- One sheet of a servo motor's stator, which is also the motor's outer wall.
- Datum: motor axis.
- Rotor inside: 8 poles, 51 mm across, up to 6000 rpm, so the field alternates at up to 400 Hz.
- 12 coils, one round each tooth: sides 3.1 thick, from radius 29.9 to 36.6, with 0.5 of insulation against the iron. A needle lays the 0.7 mm wire from the bore.
- Four M5 tie screws at (22.5, 42.5) and its quarter turns.
- One 5 mm spring pin at (24, -42) must touch every sheet.
- Outer limit 96 square; the mounting screws' heads need 18 mm notches in the corners.
- Stack 57.5 long, within 0.25, under 10 kN of clamping.
- Splashes reach the outer edge.
- 2,300,000 a year.

At 400 Hz the iron must be thin and its sheets insulated from each other. I use 0.5 mm M400-50A strip with bonding varnish from the mill, so the faces need no coating after stamping. The stamped outer edge is bare steel, though, and rusts where splashes reach it, so the outside of the bonded stack gets a coat of epoxy paint, at most 0.05 mm thick. The sheet is 95.9 mm square, which keeps the painted stack within 96. End faces, bore and holes are masked: paint there would lengthen the stack or keep the pin off the sheets. Half a sheet is also the 0.25 mm allowed on the stack. A progressive die pierces holes, slots and bore, then blanks the outline.

- The bore is 52 mm, which leaves a gap of 0.5 mm to the rotor.
- Teeth are 7 mm wide with parallel sides, so each coil lies flat. About 1.8 mm stays free between neighbouring coils at their inner edge.
- The slot mouth is 3 mm, for the needle. The slot runs from radius 27.9 to 38.4.
- Behind the slots at least 6 mm of yoke remains, even at the notches and screw holes. That is close to a full tooth's width.
- Tie holes are 5.5 mm. The pin's hole is 5.0 mm, so the pin springs against each sheet, with 3.45 mm of steel to both outer edges.

The part in CadQuery (millimetres):

```python
"""Stator lamination."""

from math import cos, radians, tan
import cadquery as cq

FRAME = 96
HALF = FRAME / 2
PAINT = 0.05                    # on the outside of the bonded stack; the sheet is smaller by it all round
LOBE = 30                       # half the width of a side, between the corner notches
LOBE_R, NOTCH_R = 2.5, 5.5      # the notch clears the head of an M6 mounting screw
CLEARANCE = {3: 3.4, 4: 4.5, 5: 5.5}


def pinwheel(x, y):
    """A place in the top side, and the same place in the other three."""
    return [(x, y), (-y, x), (-x, -y), (y, -x)]


TIES = pinwheel(22.5, 42.5)
BOND_AT = (24, -42)             # the bonding pin stands amid its lobe
SHEET = 0.5                     # with its varnish; each stack is made up to its length within half a sheet
BOND_D = 5
SLOTS, BORE_D, TOOTH_W = 12, 52, 7
SLOT_ANGLE = 360 / SLOTS
SLOT_MOUTH, SLOT_R0, SLOT_R1, SLOT_CORNER = 3, 27.9, 38.4, 1


def reach(edge):
    """How far an upright edge stands from the middle, along x or y."""
    c = edge.Center()
    return max(abs(c.x), abs(c.y))


def body(inset=0):
    """The square with a notch in each corner."""
    length, width = FRAME - 2 * inset, 2 * (LOBE - inset)
    return (
        cq.Workplane("XY")
        .rect(length, width)
        .extrude(SHEET)
        .union(cq.Workplane("XY").rect(width, length).extrude(SHEET))
        .edges("|Z")
        .filter(lambda e: reach(e) <= LOBE)
        .fillet(NOTCH_R + inset)
        .edges("|Z")
        .filter(lambda e: reach(e) > HALF - 1)
        .fillet(LOBE_R - inset)
    )


def slot_half_width(r):
    """Half a slot's width at r along its middle, between parallel teeth."""
    half = radians(SLOT_ANGLE / 2)
    return r * tan(half) - TOOTH_W / 2 / cos(half)


w0, w1 = slot_half_width(SLOT_R0), slot_half_width(SLOT_R1)
slot = (
    cq.Workplane("XY")
    .polyline([(SLOT_R0, -w0), (SLOT_R1, -w1), (SLOT_R1, w1), (SLOT_R0, w0)])
    .close()
    .extrude(SHEET)
    .edges("|Z")
    .edges(">X")
    .fillet(SLOT_CORNER)
    .union(cq.Workplane("XY").center(BORE_D / 2, 0).rect(5, SLOT_MOUTH).extrude(SHEET))
)

result = (
    body(inset=PAINT)
    .faces(">Z")
    .workplane(origin=(0, 0, SHEET))
    .hole(BORE_D)
    .pushPoints(TIES)
    .hole(CLEARANCE[5])
    .pushPoints([BOND_AT])
    .hole(BOND_D)
)
for i in range(SLOTS):
    result = result.cut(slot.rotate((0, 0, 0), (0, 0, 1), i * SLOT_ANGLE))
```
